- The palm of a small robot gripper. Datum: the wrist axis, where it meets the forearm's face; x runs to the fingertips, y along the wrist axis, z up.
- Forearm end: 20 mm round, 10.6 mm thick, on the +y side. The hand tilts on it by at least 150° and is clamped by an M3 x 20 screw whose head bears at y = -10.4.
- Servo output, pointing up, at x 32, y 8.75. Lug faces at z = -12; case 22.8 x 12.2 mm, lugs 32 mm overall, holes 28 mm apart. Replaceable.
- Three fixed pivots: a gear at x 32, y -8.75, and links at x 45.5, y ±4.5. Gear and links are 6 mm thick with undersides at z = 0.3. They turn on sleeves 3.97 mm in diameter and 9.2 mm long, tops at z = 6.6.
- Pivot play grows sixfold at the jaws. Links pull with up to 24 N, when the servo stalls at 0.18 N m with the jaws' tips just shut.
- Indoors; 150 a year.

The pivots' positions decide how well the jaws meet, so all three are drilled after printing, in one plate 10 mm thick. Each sleeve sits 2.6 mm deep in a 4.1 mm seat. An M3 screw clamps it against the plate, with a lock nut in a hexagonal pocket below, and gear and links turn freely on it.

The servo hangs under the plate, bolted through its lugs to nuts in slots. The plate is 2 mm deeper on that side to reach the lug faces.

The wrist lug is 20 mm round and 13 mm wide, with the screw's head sunk in it. A cylindrical cut of 10.5 mm radius lets the forearm's end turn beside it.

It is printed in PLA on the lug's outer face. The friction face then lies parallel to the layers, at the cost of support under the nose and its curved fin.

The model, in CadQuery:

```python
"""Gripper bracket."""

import math

import cadquery as cq

PLAY = 0.3  # between printed faces that pass each other
M3_HOLE = 3.4
NUT_FLATS = 5.5
PIVOT_HOLE, PLATE_HOLE = 4, 3.1  # bores of the gear and links, reamed, and holes in this plate, drilled after printing, so that the jaws have little play
SERVO_L, SERVO_W, SERVO_MID = 22.8, 12.2, 5.3
LUG_SPAN = 32
LUG_PITCH = 28
CASE_TOP = 4
CAP_D = 11.8
SMALL_CAP_D = 5.5
SMALL_CAP_X = 6
LUGS = [
    cq.Location((SERVO_MID, 0, 0), (0, 0, 1), turn) * cq.Location((-LUG_PITCH / 2, 0, 0)) for turn in (0, 180)
]  # their holes; x points to the case
M2_HOLE, M2_FLATS, M2_NUT_H, LUG_NUT_Z = 2.2, 4, 1.6, 1.6  # the lugs are bolted: so near the case, a tapping screw could split the print
HORN_TOP = 15.3
HORN_COVER = 3  # plastic between a covered horn and its screw's head
FORE_END_D = 20
WRIST_D, WRIST_W, WRIST_L, PLATE_T = 20, 13, 34, 10
MODULE = 1.25
TEETH = 14
GEAR_X, GEAR_Y, GEAR_T = 32, MODULE * TEETH / 2, 6
LINK_X = 45.5
LINK_Y = 4.5
TONGUE_T, CHEEK_T = 3.6, 5
FINGER_T = TONGUE_T + 2 * PLAY + 2 * CHEEK_T
GRIP_SERVO_Z = PLAY + GEAR_T - HORN_COVER - HORN_TOP
SLEEVE_L = FINGER_T - CHEEK_T  # set by the fingers' forked joints, which use the same sleeves
PIVOT_TOP = GEAR_T + 2 * PLAY  # the screws tighten on their sleeves, clear of gear and links
NUT_SEAT = 5.1


def servo_block(length, room, z0, z1):
    return (
        cq.Workplane("XY", origin=(SERVO_MID, 0, z0))
        .box(length + 2 * room, SERVO_W + 2 * room, z1 - z0, centered=(True, True, False))
        .edges("|Z")
        .fillet((2 if length > SERVO_L else 0.5) + room)
    )


def cap_block(room, height):
    small = cq.Workplane("XY").center(SMALL_CAP_X, 0).circle(SMALL_CAP_D / 2 + room).extrude(height)
    return cq.Workplane("XY").circle(CAP_D / 2 + room).extrude(height).union(small)


def over_corners(flats):
    return flats / math.cos(math.pi / 6)


def lug_nut_room():
    # Slots for a lug's M2 screw and nut; they open into the servo's pocket, where its case shuts the nut in
    reach, flats = (LUG_PITCH - SERVO_L) / 2, M2_FLATS + 0.1
    screw = (
        cq.Workplane("XY")
        .circle(M2_HOLE / 2)
        .extrude(CASE_TOP + PLAY)
        .union(cq.Workplane("XY").box(reach, M2_HOLE, CASE_TOP + PLAY, centered=(False, True, False)))
    )
    nut = (
        cq.Workplane("XY", origin=(0, 0, LUG_NUT_Z))
        .polygon(6, over_corners(flats))
        .extrude(M2_NUT_H + PLAY)
        .union(
            cq.Workplane("XY", origin=(0, 0, LUG_NUT_Z)).box(
                reach, flats, M2_NUT_H + PLAY, centered=(False, True, False)
            )
        )
    )
    return screw.union(nut)


def servo_room(behind):
    # Pocket for an MG90S-size servo that goes in output first
    room = (
        servo_block(LUG_SPAN, 0.2, -behind, 0)
        .union(servo_block(SERVO_L, 0.25, 0, CASE_TOP + PLAY))
        .union(cap_block(PLAY, HORN_TOP - 3))
    )
    for lug in LUGS:
        room = room.union(cq.Workplane(obj=lug_nut_room().val().moved(lug)))
    return room


GRIP_SERVO = cq.Location((GEAR_X, GEAR_Y, GRIP_SERVO_Z), (0, 0, 1), 180)
PLATE_PIVOTS = [(GEAR_X, -GEAR_Y), (LINK_X, -LINK_Y), (LINK_X, LINK_Y)]
WRIST_SEAT = WRIST_W - 2.6

r, nose, far = WRIST_D / 2, LINK_X + 4.5, GEAR_Y + SERVO_W / 2 + 2.2

# Plate, deeper on the side of the servo
body = (
    cq.Workplane("XY")
    .polyline(
        [
            (8, -WRIST_W),
            (WRIST_L, -WRIST_W),
            (WRIST_L + 3, -10),
            (nose, -10),
            (nose, 9),
            (nose - 7, far),
            (16, far),
            (8, 12),
        ]
    )
    .close()
    .extrude(GRIP_SERVO_Z)
    .edges("|Z")
    .edges(cq.selectors.BoxSelector((nose - 8, -20, -20), (nose + 1, 20, 1)))
    .fillet(4)
)
body = body.cut(
    cq.Workplane("XY", origin=(0, -WRIST_W / 2, -1.5 * PLATE_T)).box(2 * nose, WRIST_W, PLATE_T)
)
body = body.cut(cq.Workplane("XZ").circle(FORE_END_D / 2 + 0.5).extrude(-far))

# Round wrist lug, blended into the plate
blend = 12
blend_x = math.sqrt((r + blend) ** 2 - blend**2)
lug = (
    cq.Workplane("XZ")
    .moveTo(0, -r)
    .lineTo(WRIST_L, -PLATE_T)
    .lineTo(WRIST_L, 0)
    .lineTo(blend_x, 0)
    .tangentArcPoint((blend_x * r / (r + blend), blend * r / (r + blend)), relative=False)
    .threePointArc((-r, 0), (0, -r))
    .close()
    .extrude(WRIST_W)
)
body = (
    body.union(lug)
    .copyWorkplane(cq.Workplane("XZ", origin=(0, -WRIST_W, 0)))
    .cboreHole(M3_HOLE, 2 * 3.1, WRIST_W - WRIST_SEAT, WRIST_W)
)
body = body.cut(
    cq.Workplane("XY")
    .box(8, 6, 8)
    .rotate((0, 0, 0), (0, 1, 0), 45)
    .translate((WRIST_L + 3, -WRIST_W, -PLATE_T))
)  # the lug's clipped corner

# Curved fin under the nose
fin = (
    cq.Workplane("XZ", origin=(0, -10, 0))
    .moveTo(36, -16)
    .lineTo(36, -9)
    .lineTo(45, -9)
    .lineTo(51, -13)
    .tangentArcPoint((50.5, -16), relative=False)
    .radiusArc((41.5, -22), -12)
    .radiusArc((39, -22), 1.5)
    .close()
    .extrude(-2.4)
)
body = body.union(fin)

body = body.cut(cq.Workplane(obj=servo_room(1).val().moved(GRIP_SERVO)))
# The pocket's far wall is bevelled to print without support
bevel = (
    cq.Workplane("XY", origin=(0, 4, -4))
    .box(SERVO_L + 0.5, 8, 8)
    .rotate((0, 0, 0), (1, 0, 0), -45)
    .translate((SERVO_MID, -SERVO_W / 2 - 0.25, CASE_TOP + PLAY))
)
body = body.cut(cq.Workplane(obj=bevel.val().moved(GRIP_SERVO)))

# Pivots, with seats for their sleeves and pockets for their lock nuts
body = (
    body.copyWorkplane(cq.Workplane("XY"))
    .pushPoints(PLATE_PIVOTS)
    .cboreHole(PLATE_HOLE, PIVOT_HOLE + 0.1, SLEEVE_L - PIVOT_TOP, PLATE_T)
)
nuts = (
    cq.Workplane("XY", origin=(0, 0, GRIP_SERVO_Z))
    .pushPoints(PLATE_PIVOTS)
    .polygon(6, over_corners(NUT_FLATS + 0.2))
    .extrude(-NUT_SEAT - GRIP_SERVO_Z)
)
result = body.cut(nuts)
```
